- A cross-frame that keeps a drone's hollow arm square, 139 mm inboard of the motor.
- It stands between two upright walls, 4 mm thick, with inner faces 33 mm apart.
- Heights are measured down from the underside of the arm's top strip. Each wall has two openings, 4.2 mm wide and 10.2 mm high, centred at 16 and 54 mm.
- The floor strip lies 71.1 mm down at the frame's outward face, and slopes up outward by 9°.
- The motor lifts with up to 80 N and turns the arm's tip sideways with up to 2.1 N m.
- No cable passes here. Every gram on the arm costs flying time.
- Needed: 120 a year, for use outdoors in dust and dew.

The frame's only task is to hold two walls parallel and at the right distance, so most of its middle can go. I cut it by laser from 4 mm birch plywood, which fits the 4.2 mm openings with 0.2 mm of play.

The body is 33 mm wide, and its shoulders bear on both walls' inner faces. It is 71 mm high, just short of the floor at the outward face, where the sloping strip comes closest. Two pairs of tabs, 10 mm high, reach 41 mm across, flush with the walls' outer faces. Set 38 mm apart, they stop the walls from leaning relative to each other.

Inside, a 21 × 59 mm opening leaves a rim 6 mm wide and removes about half the plate. Its corners have a 2 mm radius, because the rim bends most at the corners when the walls try to lean. The piece is symmetrical from left to right, so it fits with either face outward.

CAD program (FreeCAD, mm):

```python
"""Outer bulkhead. Lies flat: x is across the arm and y is up. y = 0 is the top strip's upper face, 4 mm above the underside from which the brief measures."""

import math
import FreeCAD as App
import Part
from FreeCAD import Vector

PLY = 4
ARM_OUT = 41
ARM_IN = ARM_OUT - 2 * PLY  # between the sides
DEPTH = 104  # to the sides' lower edge at the root
BEND_AT, BEND_R, BEND = 190, 900, 9  # the bottom strip's start, inside radius and angle of bend; it is steamed and set on a form, at 0.2 % strain
BULKHEADS = {"Root bulkhead": (104, -85), "Inner bulkhead": (223, -84), "Middle bulkhead": (345, -68), "Outer bulkhead": (441, -58)}  # place, lower tab
BULKHEAD_TAB_Z, BULKHEAD_TAB, BULKHEAD_RIM = -20, 10, 6
INNER_WAY_H = 22  # the inner bulkhead is closed above its cable way, and keeps the arm square over the leg


def keel(station):
    """The place on the bottom strip's upper face at that developed length, in the arm's frame."""
    middle = BEND_R + PLY / 2
    turn = min(max(station - BEND_AT, 0) / middle, math.radians(BEND))
    run = station - BEND_AT - turn * middle
    x = BEND_AT + BEND_R * math.sin(turn) + run * math.cos(turn)
    return Vector(x, 0, BEND_R * (1 - math.cos(turn)) + run * math.sin(turn) - DEPTH)


name = "Outer bulkhead"

x, low = BULKHEADS[name]
height = math.floor(-keel(x + PLY).z - PLY)
way = INNER_WAY_H if name == "Inner bulkhead" else height - 2 * BULKHEAD_RIM

frame = Part.makeBox(ARM_IN, height, PLY, Vector(-ARM_IN / 2, -PLY - height, 0))
tabs = [
    Part.makeBox(ARM_OUT, BULKHEAD_TAB, PLY, Vector(-ARM_OUT / 2, y - BULKHEAD_TAB / 2, 0))
    for y in (BULKHEAD_TAB_Z, low)
]
frame = frame.multiFuse(tabs).removeSplitter()

way_w = ARM_IN - 2 * BULKHEAD_RIM
window = Part.makeBox(way_w, way, PLY, Vector(-way_w / 2, -PLY - height + BULKHEAD_RIM, 0))
window = window.makeFillet(2, [e for e in window.Edges if e.BoundBox.ZLength > PLY / 2])
frame = frame.cut(window)  # saves weight

result = frame
Part.show(result)
```
